A cover is needed for the electronics on top of a crop-spraying multicopter, against spray mist and light rain. Measured from the body's centre on the base plate's top face, the plate reaches 184 mm forward, 170 mm back, 156 mm to each side and, on corner pads at least 90 mm wide, 196 mm out along each diagonal, with 3 mm of soft foam round its edge; brackets at front and rear, whose faces stand 180.8 mm forward and 166.8 mm back at the plate and lean inward by 5 degrees, have M3 threads 10 mm up at y = ±62, and a camera 72 mm wide and 36 mm high looks out at the front. Screw heads inside stand 54 mm high, a satellite receiver of 54 mm diameter and 14 mm height must fit under the roof, four arms leave on the 45 degree diagonals with axes rising 6 degrees from a height of 7 mm at the centre and carry 43 mm sleeves from 230 mm outward, foam walls round the arms 186 to 194 mm out and a foam frame round the camera close the cover's openings, and blade tips pass 266 mm out at a height of 102 mm; 200 covers are made a year.

At 200 a year a hood of 350 x 308 mm, not counting its ears, does not repay an injection mould, so it is vacuum formed from ABS sheet over one raised tool, then routed and drilled.

The wall is 1.4 mm. The skirts lean 5 degrees, which lets the part leave the tool and lays them flat on the brackets. Outer edges have a 5 mm radius, so the sheet is not drawn thin there.

The rim ends 2 mm above the plate and so squeezes the 3 mm foam by a third. The roof is 97 mm high at the middle, where the satellite receiver hangs above the screw heads, and rises to 103 mm toward the front.

Four ears reach 270 mm out over the arm roots. Their lower edge is routed at 60 mm, 3 mm above the sleeves, and their tops stay more than 25 mm below the blades. The camera notch is 76 mm wide and 36 mm high from the rim, which puts its top 38 mm above the plate, 2 mm clear at the sides and the top.

CAD program (build123d, mm):

```python
"""Canopy.

z = 0 is the ground; the top face of the base (lower) plate, from which the brief measures, lies at DECK_Z = 452. +x points forward.
"""

import functools
import math
from collections import namedtuple
from build123d import *

Bore = namedtuple("Bore", "at along d depth thread pitch", defaults=(0, 0))  # thread: tapped depth; pitch: if fine
PITCH = {3: 0.5, 4: 0.7, 5: 0.8, 6: 1}  # ISO coarse threads
CLEAR = {3: 3.4, 4: 4.5, 5: 5.5}  # clearance holes
STANDING, HANGING = (Align.CENTER, Align.CENTER, Align.MIN), (Align.CENTER, Align.CENTER, Align.MAX)
BOTH = (1, -1)


def sin(angle):
    return math.sin(math.radians(angle))


def cos(angle):
    return math.cos(math.radians(angle))


def tan(angle):
    return math.tan(math.radians(angle))


SHEET = 2
BODY_Z = 450  # underside of the lower plate
DECK_Z = BODY_Z + SHEET
ARM_BEARINGS = (45, 135, 225, 315)
CAMERA_SIZE = (32, 72, 36)
CANOPY_RIM_Z, CANOPY_WALL, CANOPY_R, SKIRT_LEAN = 454, 1.4, 5, 5
CANOPY_FRONT, CANOPY_REAR, CANOPY_SIDE = 182, -168, 154
CANOPY_FACETS = [
    ((95, 0, 555), 180, 86.5),  # roof
    ((0, CANOPY_SIDE, CANOPY_RIM_Z), 90, SKIRT_LEAN), ((0, 149, 510), 90, 52),  # side skirt and shoulder
    ((CANOPY_FRONT, 0, CANOPY_RIM_Z), 0, SKIRT_LEAN), ((177, 0, 514), 0, 63),  # nose
    ((CANOPY_REAR, 0, CANOPY_RIM_Z), 180, SKIRT_LEAN), ((-163, 0, 514), 180, 66),  # tail
    ((150, 150, CANOPY_RIM_Z), 45, SKIRT_LEAN), ((144, 144, 508), 45, 62),  # front corners
    ((-146, 146, CANOPY_RIM_Z), 135, SKIRT_LEAN), ((-140, 140, 508), 135, 68)]  # rear corners
EAR_FACETS = [((270, 0, 525), 0, 85), ((100, 0, 500), 180, 0), ((270, 0, 512), 0, SKIRT_LEAN), ((270, 29, 512), 84, SKIRT_LEAN), ((270, 29, 518), 84, 50)]
EAR_EDGE_Z, ARM_NOTCH_FROM, ARM_NOTCH_TO, ARM_NOTCH_W = 512, 200, 290, 140
CAMERA_NOTCH_W, CAMERA_NOTCH_Z = CAMERA_SIZE[1] + 4, DECK_Z + CAMERA_SIZE[2] + 2
CANOPY_SCREW_Y, CANOPY_SCREW_H = 62, 10


def rod(at, along, d, length, mode=Mode.ADD):
    with Locations(Plane(at, z_dir=along)):
        Cylinder(d / 2, length, align=STANDING, mode=mode)


def core_d(hole):
    return round(hole.d - (hole.pitch or PITCH[hole.d]), 1) if hole.thread else hole.d


def drill(holes):
    """Drilled holes with their points; a thread is drawn at its major diameter."""
    for hole in holes:
        r = core_d(hole) / 2
        rod(hole.at, hole.along, 2 * r, hole.depth, Mode.SUBTRACT)
        with Locations(Plane(hole.at, z_dir=hole.along).offset(hole.depth)):
            Cone(r, 0, r / tan(59), align=STANDING, mode=Mode.SUBTRACT)
        if hole.thread:
            rod(hole.at, hole.along, hole.d, hole.thread, Mode.SUBTRACT)


def faceted(facets, inset):
    """The block that the facets enclose, each moved inward by inset."""
    with BuildPart() as block:
        Box(1400, 1400, 1400)
        for (x, y, z), bearing, rise in facets:
            for side in BOTH if y else (1,):
                normal = Vector(cos(bearing) * cos(rise), side * sin(bearing) * cos(rise), sin(rise))
                split(bisect_by=Plane(Vector(x, side * y, z) - normal * inset, z_dir=normal), keep=Keep.BOTTOM)
    return block.part


SKIRT_INSET = CANOPY_WALL / cos(SKIRT_LEAN) - (CANOPY_RIM_Z - DECK_Z) * tan(SKIRT_LEAN)
BRACKET_SEATS = [Rot(0, 0, turn) * Pos(abs(x) - SKIRT_INSET, y * CANOPY_SCREW_Y, DECK_Z) for x, turn in ((CANOPY_FRONT, 0), (CANOPY_REAR, 180)) for y in BOTH]


def at(frame, x=0, y=0, z=0):
    return tuple((frame * Pos(x, y, z)).position)


def way(frame, x=0, y=0, z=0):
    return tuple((Vector(at(frame, x, y, z)) - frame.position).normalized())


@functools.cache
def canopy_core():
    """The sharp-edged block that the canopy's faces and radii stand off from."""
    foot = [((0, 0, CANOPY_RIM_Z - 30), 0, -90)]
    ear = faceted(EAR_FACETS + foot, CANOPY_R)
    with BuildPart() as core:
        add(faceted(CANOPY_FACETS + foot, CANOPY_R))
        add([Rot(0, 0, bearing) * ear for bearing in ARM_BEARINGS])
    return core.part


@functools.cache
def canopy_body(inset):
    """The canopy as a solid, inset from its outer face, and running on below its rim."""
    with BuildPart() as body:
        add(canopy_core())
        offset(amount=CANOPY_R - inset, kind=Kind.ARC)
    return body.part


SKIRT_SCREW = Pos(-CANOPY_SCREW_H * tan(SKIRT_LEAN), 0, CANOPY_SCREW_H) * Rot(0, 90 - SKIRT_LEAN, 0)  # on a bracket's face
CANOPY_HOLES = [Bore(at(seat * SKIRT_SCREW, z=CANOPY_WALL), way(seat * SKIRT_SCREW, z=-1), CLEAR[3], 4) for seat in BRACKET_SEATS]

with BuildPart() as canopy:
    add(canopy_body(0))
    split(bisect_by=Plane.XY.offset(CANOPY_RIM_Z))
    add(canopy_body(CANOPY_WALL), mode=Mode.SUBTRACT)
    with BuildSketch(Plane.XY.offset(EAR_EDGE_Z)):  # the arms leave under the ears
        with PolarLocations(ARM_NOTCH_FROM, 4, ARM_BEARINGS[0]):
            Rectangle(ARM_NOTCH_TO - ARM_NOTCH_FROM, ARM_NOTCH_W, align=(Align.MIN, Align.CENTER))
    extrude(amount=-80, mode=Mode.SUBTRACT)
    with Locations((CANOPY_FRONT, 0, CAMERA_NOTCH_Z)):
        Box(30, CAMERA_NOTCH_W, 60, align=HANGING, mode=Mode.SUBTRACT)
    drill(CANOPY_HOLES)

result = canopy.part
```
